Along the lower edge of a robot's side plate runs a row of four wheel axles. I'd like a doubler on the plate's outside there, under the heads of the axle screws, so that knocks and screw pressure don't fall on the plate alone.

Datum: the glass the robot drives on, and the middle of the row. The M6 x 20 axle screws are at ±60 and ±175 mm, 38.5 mm high. They pass through the plate, which is 5 mm thick, and need at least 12 mm of thread in the axles. The plate's lower edge is at 22 mm, from -182 to 182, and widens to ±198 at 45 mm height.

These openings in the plate must stay open: round 5.5 mm holes at ±90 and ±120 (37.5 high) and ±105 (41 high); a slot 64 by 6 at the middle, 40 high; slots 32 by 5 at ±145, 35 high. Outdoors, wet. 400 a year.

A flat strip does this job. The screws leave up to 3 mm for it. I take 2 mm, which keeps 13 mm of thread in the axles. It is 5052 like other outdoor sheet work, cut by laser in one go with all its openings. No bends are needed.

It is 384 mm long and 30 mm high, from the plate's lower edge at 22 mm up to 52 mm. That leaves 10 mm of metal above the screw holes, and a margin of 17 mm from the outer screws to the ends. The ends slope in toward the bottom, as the plate does, so no corner stands out to catch on a panel frame. All corners have a 3 mm radius.

The screw holes are 6.6 mm, the usual clearance for M6. The other openings repeat those of the plate, size for size. Edges are brushed before powder coating, since a sharp edge sheds its paint first.

The part in build123d (millimetres):

```python
"""Wheel rail."""

import math
from build123d import *

RAIL_T = 2
PLATE_LOW = 22
ROAD_AT = (175, 60, -60, -175)
ROAD_Z = 38.5
RAIL_HOLES, RAIL_SLOT, RAIL_END_SLOT, RAIL_END_SLOT_AT = ((90, 37.5), (105, 41), (120, 37.5)), (64, 6), (32, 5), (145, 35)
CLEAR = {3: 3.4, 4: 4.5, 5: 5.5, 6: 6.6, 8: 9}


def outline(corners):
    """A closed outline through (x, y) or (x, y, corner radius)."""
    points, ends = [Vector(c[:2]) for c in corners], []
    for k, (corner, p) in enumerate(zip(corners, points)):
        before, after = (p - points[k - 1]).normalized(), (points[(k + 1) % len(points)] - p).normalized()
        back = corner[2] * math.tan(math.radians(before.get_angle(after)) / 2) if len(corner) > 2 else 0
        ends.append((p - before * back, p + after * back, before, back))
    with BuildSketch() as sketch:
        with BuildLine():
            for k, (start, end, way, back) in enumerate(ends):
                Line(ends[k - 1][1], start)
                if back:
                    TangentArc(start, end, tangent=way)
        make_face()
    return sketch.sketch


def mirrored(half):
    """A whole outline from its forward half."""
    return half + [(-c[0], *c[1:]) for c in half[::-1]]


ROAD_HOLES = [(f, ROAD_Z) for f in ROAD_AT]


def rail_openings():
    with BuildSketch() as openings:
        with Locations(*ROAD_HOLES):
            Circle(CLEAR[6] / 2)
        with Locations(*mirrored(list(RAIL_HOLES))):
            Circle(5.5 / 2)
        with Locations((0, ROAD_Z + 1.5)):
            SlotOverall(*RAIL_SLOT)
        with Locations(*mirrored([RAIL_END_SLOT_AT])):
            SlotOverall(*RAIL_END_SLOT)
    return openings.sketch


with BuildPart() as rail:
    with BuildSketch():
        add(outline(mirrored([(181, PLATE_LOW, 3), (192, 39, 3), (192, 52, 3)])))
        add(rail_openings(), mode=Mode.SUBTRACT)
    extrude(amount=RAIL_T)

result = rail.part
```
